This upper half of a 162 mm gripper housing clamps three flanged fingers to a lower plate and feeds them air, -0.3 to +1.2 bar, from a G1/4 elbow. From its underside and axis, the fingers' D-shaped mouths, 27.3 by 31 and 11.5 deep, have flats at radius 39.2 (90, 210, 330°); the plate has holes of 14.6 on the axis and 6.6 at radius 62 (270°), both 6 deep; post stems of 7.8 end 18 up at radius 30 (30, 150, 270°), each under an M5 screw with an 11 mm sealing washer; six M3 screws at radius 76 (every 60° from 30°) have steel sleeves from -1.5 to 8.5. A 38 mm neck bears 29 up, with four M4 screws at radius 10 (every 90° from 45°) and a D-shaped hole 10.6 across and 5 deep, its flat 3.8 from the axis at 0°. 2 mm gaskets there and at the rim close to 1.5. Each finger pushes up with 320 N; IP69K, 150 a year.

One port must feed three fingers with no outside hoses. A 6 mm ring passage at radius 51 does this inside the wall. No straight drill or mould core could make it, so the dome is sintered from PA12; the powder is blown out through the port and the three air chambers.

A ledge backs the finger flanges, 5 mm thick under the pockets and 2.7 where the air ring crosses it, and hollow spigots 11 long fill the mouths. Separate dry pockets save mass under a 3 mm skin, but only inside radius 45. Outside that the dome is solid except for the air passages and holes, to keep the rim gasket squeezed between its screws.

The top slopes at 12°, and screw seats stand on blended mounds, so water runs off. A 25 mm boss leaves about 6 mm round the G1/4 thread, tapped 13 deep. A pilot and a peg, each with 0.3 a side, centre and clock the plate. On top, the neck lands on a disc of radius 15, with its gasket's seat 1.5 lower; a D-shaped pilot clocks it.

The model, in FreeCAD:

```python
"""Dome. The upper housing, with the air port and the ring passage. Z = 0 is its underside."""

import math
import FreeCAD as App
import Part
from FreeCAD import Vector

FINGER_AT = (90, 210, 330)
POST_AT = (30, 150, 270)
RIM_SCREW_AT = sorted(FINGER_AT + POST_AT)
PORT_AT = 30
GRIP_R = 34.5  # axis to the gripping faces
POST_R = 30
RIM_SCREW_R = 76
AIR_R = 51  # port, ring passage and finger mouths
HOUSING_R = 81
EDGE_R = 4
WALL = 3  # skins and ribs of the housing
PLAY = 0.3  # a side, on sintered fits
LEAD = 0.6  # lead-in chamfers
SHOULDER = 5.5  # the flat sides end and the elliptic back begins
CORNER_R = 1.5
# Sections of a finger: front, back, half
ROOT = (-1.5, 34, 17.5)  # the collar
MOUTH = (4.7, 32, 15.5)
LIP_W = 2.3
GASKET_GAP = 1.5
INSERT_LENGTH, INSERT_HOLE, INSERT_HEAD_D, INSERT_HEAD_T = 9, 5.6, 7.1, 0.8
INSERT_ROOM, INSERT_PLAY = 1, 0.2  # under an insert, and across its head
SLEEVE_SEAT, SLEEVE_LENGTH = 4.4, 10
POCKET_R = 71
LIP_ROOM = 1.4  # for the flange to bulge into
SEAT_WALL = 2.5  # round a flange's recess
BOSS_D = 15  # round a post's stem
TIE_W = 5  # ring rib that ties the flanges' seats to the posts
HUB_D, PILOT_D, PILOT_H = 20, 14, 5
PEG_D, PEG_R, PEG_AT, PEG_BOSS_D = 6, 62, 270, 12  # clocks the dome
DOME_RIM_H = 5.2
DOME_SLOPE = 12
DOME_H = 29
NECK_R = 19
NECK_FOOT_R = 6.5
LEDGE_T = 5  # backs the fingers' flanges; the dome is hollow above it
LAND_R = 15  # hard stop for the neck
INNER_SEAT_H, INNER_SEAT_D, INNER_BLEND_R = 18, 11.2, 5
INNER_MOUND_H, INNER_MOUND_SPREAD = 5, 6
RIM_SEAT_H, RIM_SEAT_D, RIM_BLEND_R = SLEEVE_LENGTH - GASKET_GAP, 7.4, 4
RIM_MOUND = ((0, 0), (5.5, 4))  # drop under the seat, spread
PORT_H, PORT_BOSS_D, PORT_EDGE_R = 22.2, 25, 1
PORT_BORE = 11.8
RING_D, RING_Z = 6, 5.7
SPIGOT_H, SPIGOT_WALL = 11, 2.5
CHAMBER_RIM = 2  # an air chamber's wall, beyond its spigot
KEY_D, KEY_H, KEY_FLAT = 10, 4, 3.5  # pilot with a flat, under the neck
NECK_SCREW_R, NECK_SCREW_AT = 10, (45, 135, 225, 315)
POST_STEM_D = 7.8
Z = Vector(0, 0, 1)


def polar(r, azimuth, z=0):
    """A place on a circle about the tool axis, its X pointing outward."""
    return App.Placement(Vector(), App.Rotation(Z, azimuth)) * App.Placement(Vector(r, 0, z), App.Rotation())


def circle_of(shape, r, azimuths, z=0):
    """Copies of a shape, on a circle about the tool axis."""
    return [shape.transformed(polar(r, a, z).toMatrix()) for a in azimuths]


def dome_height(r):
    return DOME_RIM_H + (HOUSING_R - r) * math.tan(math.radians(DOME_SLOPE))


def polyline(points, radii):
    """Edges through the points, with an arc at each corner whose index has a radius."""
    curves, start = [], points[0]
    for i in range(1, len(points) - 1):
        corner = points[i]
        if i in radii:
            r = radii[i]
            a = (points[i - 1] - corner).normalize()
            b = (points[i + 1] - corner).normalize()
            half_angle = a.getAngle(b) / 2
            reach = r / math.tan(half_angle)
            middle = corner + (a + b).normalize() * (r / math.sin(half_angle) - r)
            first, last = corner + a * reach, corner + b * reach
            curves += [Part.LineSegment(start, first), Part.Arc(first, middle, last)]
            start = last
        else:
            curves.append(Part.LineSegment(start, corner))
            start = corner
    curves.append(Part.LineSegment(start, points[-1]))
    return [c.toShape() for c in curves]


def turned(wire):
    """Solid of revolution about the tool axis."""
    return Part.Face(wire).revolve(Vector(), Z, 360)


def disk(r):
    return Part.Face(Part.Wire(Part.makeCircle(r)))


def edges_at(shape, z):
    return [e for e in shape.Edges if abs(e.CenterOfMass.z - z) < 0.01]


def new_edges(shape, parts):
    """Edges of a fusion that none of its parts had: where they meet."""
    old = Part.Compound([e for p in parts for e in p.Edges])
    found = []
    for e in shape.Edges:
        middle = e.valueAt((e.FirstParameter + e.LastParameter) / 2)
        if Part.Vertex(middle).distToShape(old)[0] > 0.001:
            found.append(e)
    return found


def d_face(section, grow=0):
    """A finger's D section: flat front, short flat sides, half an ellipse for the back."""
    front, back, half = section
    front, back, half, corner = front - grow, back + grow, half + grow, CORNER_R + max(grow, 0)
    shoulder = max(SHOULDER, front + corner + 0.5)
    edges = polyline([Vector(shoulder, half, 0), Vector(front, half, 0),
                      Vector(front, -half, 0), Vector(shoulder, -half, 0)], {1: corner, 2: corner})
    ellipse = Part.Ellipse(Vector(shoulder, 0, 0), back - shoulder, half)
    edges.append(Part.ArcOfEllipse(ellipse, -math.pi / 2, math.pi / 2).toShape())
    return Part.Face(Part.Wire(edges))


def at_fingers(shape):
    return circle_of(shape, GRIP_R, FINGER_AT)


def housing_ribs():
    """Plan of what stays solid through both halves: hub, bosses and ribs."""
    rib = Part.makePlane(RIM_SCREW_R, WALL, Vector(0, -WALL / 2, 0))
    return ([disk(HUB_D / 2)]
            + circle_of(disk(BOSS_D / 2), POST_R, POST_AT)
            + circle_of(disk(PEG_BOSS_D / 2), PEG_R, [PEG_AT])
            + circle_of(rib, 0, POST_AT))


def housing_lands():
    """Plan of where the halves bear on each other: those ribs, the flanges' seats, and the ring that ties them."""
    tie = disk(POST_R + TIE_W / 2).cut(disk(POST_R - TIE_W / 2))
    seat = d_face(ROOT, LIP_W + LIP_ROOM + SEAT_WALL)
    return tie.Faces + housing_ribs() + at_fingers(seat)


def insert_hole():
    """Blind hole for a heat-set insert, downward from z = 0. The seat of its head leads it in."""
    depth = INSERT_LENGTH + INSERT_ROOM
    hole = Part.makeCylinder(INSERT_HOLE / 2, depth, Vector(0, 0, -depth))
    head = Part.makeCylinder((INSERT_HEAD_D + INSERT_PLAY) / 2, INSERT_HEAD_T, Vector(0, 0, -INSERT_HEAD_T))
    return hole.fuse(head).removeSplitter()


def bore(d, depth, lead=LEAD):
    """A flat-bottomed hole, upward from z = 0, with a chamfer at its mouth."""
    return turned(Part.makePolygon([Vector(0, 0, 0), Vector(d / 2 + lead, 0, 0), Vector(d / 2, 0, lead),
                                    Vector(d / 2, 0, depth), Vector(0, 0, depth), Vector(0, 0, 0)]))


def spigot_bore():
    return d_face(MOUTH, -SPIGOT_WALL)


def dome_pockets():
    """Hollows under the skin: dry pockets inside the ring passage, and an air chamber over each finger, into which that passage opens.
    The rim is solid, so that it keeps the gasket squeezed between its screws."""
    stub_r, skin = NECK_R - 2 * WALL, WALL / math.cos(math.radians(DOME_SLOPE))
    walls = circle_of(disk(PORT_BOSS_D / 2), AIR_R, [PORT_AT]) + at_fingers(d_face(MOUTH, CHAMBER_RIM))
    hollows = [Part.makeCylinder(PILOT_D / 2 - WALL, DOME_H)]
    hollows += at_fingers(spigot_bore().extrude(Vector(0, 0, DOME_H)))
    for z, solid in ((0, housing_lands()), (LEDGE_T, housing_ribs())):
        plan = disk(AIR_R - RING_D / 2 - WALL).cut(walls + solid)
        for face in plan.Faces:
            hollows.append(face.translated(Vector(0, 0, z)).extrude(Vector(0, 0, DOME_H - z)))
    under_skin = turned(Part.makePolygon([
        Vector(0, 0, 0), Vector(POCKET_R, 0, 0), Vector(POCKET_R, 0, dome_height(POCKET_R) - skin),
        Vector(stub_r, 0, dome_height(stub_r) - skin), Vector(0, 0, dome_height(stub_r) - skin), Vector(0, 0, 0)]))
    return hollows[0].multiFuse(hollows[1:]).common(under_skin).removeSplitter()


def rim_mound():
    """Seat of a rim screw: it spreads sideways and inward, and stays inside the rim."""
    sections = []
    for drop, spread in RIM_MOUND:
        center = Vector(-spread, 0, -drop)
        ellipse = Part.Ellipse(center, RIM_SEAT_D / 2 + spread, RIM_SEAT_D / 2 + 0.9 * spread)
        sections.append(Part.Wire(ellipse.toShape().rotated(center, Z, 180)))
    return Part.makeLoft(sections, True)


stub_h = DOME_H - GASKET_GAP
profile = polyline([
    Vector(0, 0, 0), Vector(HOUSING_R, 0, 0), Vector(HOUSING_R, 0, DOME_RIM_H),
    Vector(NECK_R, 0, dome_height(NECK_R)), Vector(NECK_R, 0, stub_h),
    Vector(LAND_R, 0, stub_h), Vector(LAND_R, 0, DOME_H - LEAD / 2), Vector(LAND_R - LEAD / 2, 0, DOME_H),
    Vector(0, 0, DOME_H), Vector(0, 0, 0)], {2: EDGE_R, 3: NECK_FOOT_R})
dome = turned(Part.Wire(profile))

# Each screw stands on a blended mound, so that water runs off it
cone = Part.makeCone(INNER_SEAT_D / 2 + INNER_MOUND_SPREAD, INNER_SEAT_D / 2, INNER_MOUND_H,
                     Vector(0, 0, -INNER_MOUND_H))
for mound, r, azimuths, seat_h, blend_r in ((cone, POST_R, POST_AT, INNER_SEAT_H, INNER_BLEND_R),
                                            (rim_mound(), RIM_SCREW_R, RIM_SCREW_AT, RIM_SEAT_H, RIM_BLEND_R)):
    mounds = circle_of(mound, r, azimuths, seat_h)
    fused = dome.multiFuse(mounds)
    dome = fused.makeFillet(blend_r, new_edges(fused, [dome] + mounds))

port_boss = Part.makeCylinder(PORT_BOSS_D / 2, PORT_H - WALL)
port_boss = port_boss.makeFillet(PORT_EDGE_R, edges_at(port_boss, PORT_H - WALL))
dome = dome.multiFuse(circle_of(port_boss, AIR_R, [PORT_AT], WALL))
dome = dome.cut(dome_pockets())

# Spigots back the finger collars; pilots and the peg locate the plate and the neck
spigot = d_face(MOUTH).extrude(Vector(0, 0, -SPIGOT_H))
spigot = spigot.makeChamfer(LEAD, edges_at(spigot, -SPIGOT_H))
spigot = spigot.cut(spigot_bore().extrude(Vector(0, 0, -SPIGOT_H)))
pilot = Part.makeCylinder(PILOT_D / 2, PILOT_H, Vector(0, 0, -PILOT_H))
pilot = pilot.makeChamfer(LEAD, edges_at(pilot, -PILOT_H))
pilot = pilot.cut(Part.makeCylinder(PILOT_D / 2 - WALL, PILOT_H, Vector(0, 0, -PILOT_H)))
peg = Part.makeCylinder(PEG_D / 2, PILOT_H, Vector(0, 0, -PILOT_H))
peg = peg.makeChamfer(LEAD, edges_at(peg, -PILOT_H))
key = Part.makeCylinder(KEY_D / 2, KEY_H, Vector(0, 0, DOME_H))
key = key.cut(Part.makeBox(KEY_D, KEY_D, KEY_H, Vector(KEY_FLAT, -KEY_D / 2, DOME_H)))
key = key.makeChamfer(LEAD, edges_at(key, DOME_H + KEY_H))
dome = dome.multiFuse(at_fingers(spigot) + circle_of(peg, PEG_R, [PEG_AT]) + [pilot, key]).removeSplitter()

# Air: ring passage and tapped port
dome = dome.cut(Part.makeTorus(AIR_R, RING_D / 2, Vector(0, 0, RING_Z)))
port = Part.makeCylinder(PORT_BORE / 2, PORT_H - RING_Z + 1)
dome = dome.cut(circle_of(port, AIR_R, [PORT_AT], RING_Z - 1))

# Holes for the posts' stems, the sleeves and the inserts
dome = dome.cut(circle_of(bore(POST_STEM_D + 2 * PLAY, INNER_SEAT_H), POST_R, POST_AT))
dome = dome.cut(circle_of(bore(SLEEVE_SEAT, RIM_SEAT_H, LEAD / 2), RIM_SCREW_R, RIM_SCREW_AT))
dome = dome.cut(circle_of(insert_hole(), NECK_SCREW_R, NECK_SCREW_AT, DOME_H))

result = dome
Part.show(result)
```
